An acoustic modem of 1.3 kg stands in the flooded nose of an underwater vehicle, on a 108 mm round plate whose back face must lie 95.3 mm ahead of a bulkhead. Four supports on an 86 mm circle keep that distance; at each, an M6 × 120 screw runs from the 12.7 mm thick plate to a thread in the bulkhead and draws the two together with about 6 kN. Foam leaves a round room of 112 mm across for the whole stand, and 24 supports are needed a year.

The screw already ties plate and bulkhead together, so the post only has to keep them apart. A plain piece of tube does that, with no thread of its own.

I saw it from 6061-T6 tube, 13 mm outside and 7 mm inside, and anodise it for the sea. The bore passes the M6 with 0.5 mm to spare all round. The 3 mm wall has 94 mm² of section, so 6 kN presses it to 64 MPa, far below yield.

On the 86 mm circle the posts reach 49.5 mm from the axis, inside the foam's 56. The length is the one size that matters: all four are cut to 95.3 mm against the same stop, so that the modem stands square. The screw then has 12 mm left for the bulkhead's thread.

The model, in CadQuery:

```python
"""Modem post."""

import cadquery as cq

LENGTH = 4000
BOW_X = 3670
NOSE_CUFF = 22
FRONT_FACE_X = BOW_X + NOSE_CUFF
MODEM_L = 200
MODEM_PLATE_T = 12.7
MODEM_POST_L = LENGTH - MODEM_L - MODEM_PLATE_T - FRONT_FACE_X

POST_D, POST_WALL = 13, 3


def make_modem_post():
    return (
        cq.Workplane("XY")
        .circle(POST_D / 2)
        .circle(POST_D / 2 - POST_WALL)
        .extrude(MODEM_POST_L)
    )


result = make_modem_post()
```
